Two identical covers close the front and rear of a lifting tool's box. Technicians must be able to see signal lamps inside without removing them. Dimensions are from the centre of the opening, in mm.

- The box is 220 wide and 265 high outside. Its side plates have M6 threads at x ±102, y ±80.
- A clear pane, 76 × 150 and 3 thick, is bonded to the cover's outer face, centred at x −15, y −45.
- The cover carries no load except its own inertia on a fast ram, so it should be light.
- It meets coolant mist and is taken off for service.
- 60 a year.

Nothing loads this part, so low mass and a flat bonding face decide it. I use 2 mm 5052 sheet, which weighs about 0.3 kg. A flat sheet, 220 × 265 mm, covers the box to its edges and needs no bending.

The window is 52 × 126 mm. That leaves 12 mm of sheet under the pane on every side for the adhesive. The pane lies outside, so its bond is easy to inspect.

Four 7 mm holes take the M6 screws, with 1 mm of play so that a cover goes back on without forcing. The outline and the openings are laser-cut in one pass, with 2 mm radii at the corners. Powder coating protects the cut edges from coolant.

The model, in build123d:

```python
"""Tool cover."""

from collections import namedtuple
from build123d import *

RIGHT = (1, 0, 0)
BACK = (0, 1, 0)
UP = (0, 0, 1)
DOWN = (0, 0, -1)
SIDES = (-1, 1)
Plate = namedtuple("Plate", "l w t")
REAM_STOCK = 0.2
TOOL_PLATE = Plate(220, 200, 20)
TOOL_SIDE = Plate(225, 200, 16)
TOOL_H = TOOL_SIDE.l + 2 * TOOL_PLATE.t
TOOL_SIDES = TOOL_PLATE.l - TOOL_SIDE.t
TOOL_COVER, TOOL_COVER_SCREWS = Plate(TOOL_PLATE.l, TOOL_H, 2), 160
PANE, PANE_AT, PANE_LAP = Plate(76, 150, 3), (-15, -45), 12


def at(origin, z=UP, x=None):
    """The place whose own z and x point as given."""
    return Plane(origin, x_dir=x or (RIGHT if abs(z[0]) < 0.9 else BACK), z_dir=z).location


def grid(dx, dy, z=0, x=0, y=0):
    return [(x + i * dx / 2, y + j * dy / 2, z) for i in SIDES for j in SIDES]


Holes = namedtuple("Holes", "kind d depth along points pitch blind sink")


def plain(d, depth, points, along=DOWN):
    return Holes("plain", d, depth, along, points, 0, False, None)


def drill(table):
    """Cuts a table of holes into the part that is being built."""
    for holes in table.values():
        with Locations(*[at(p, tuple(-v for v in holes.along)) for p in holes.points]):
            if holes.sink:
                CounterBoreHole(holes.d / 2, holes.sink[0] / 2, holes.sink[1], holes.depth)
            else:
                Hole(holes.d / 2, holes.depth)
            if holes.blind and holes.pitch:
                Hole((holes.d - holes.pitch) / 2, holes.depth + 3 * holes.pitch)
            if holes.blind and holes.kind == "reamed":
                Hole((holes.d - REAM_STOCK) / 2, holes.depth + 0.5)


TOOL_COVER_HOLES = {"screws": plain(7, TOOL_COVER.t, grid(TOOL_SIDES, TOOL_COVER_SCREWS, TOOL_COVER.t))}
size = TOOL_COVER
corner = TOOL_COVER.t
window = (PANE.l - 2 * PANE_LAP, PANE.w - 2 * PANE_LAP)
holes = TOOL_COVER_HOLES
window_at = PANE_AT

with BuildPart() as plate:
    with BuildSketch() as outline:
        Rectangle(size.l, size.w)
        if corner:
            fillet(outline.vertices(), corner)
        if window:
            with Locations(window_at):
                RectangleRounded(*window, min(size.t, 20), mode=Mode.SUBTRACT)
    extrude(amount=size.t)
    drill(holes or {})

result = plate.part
```
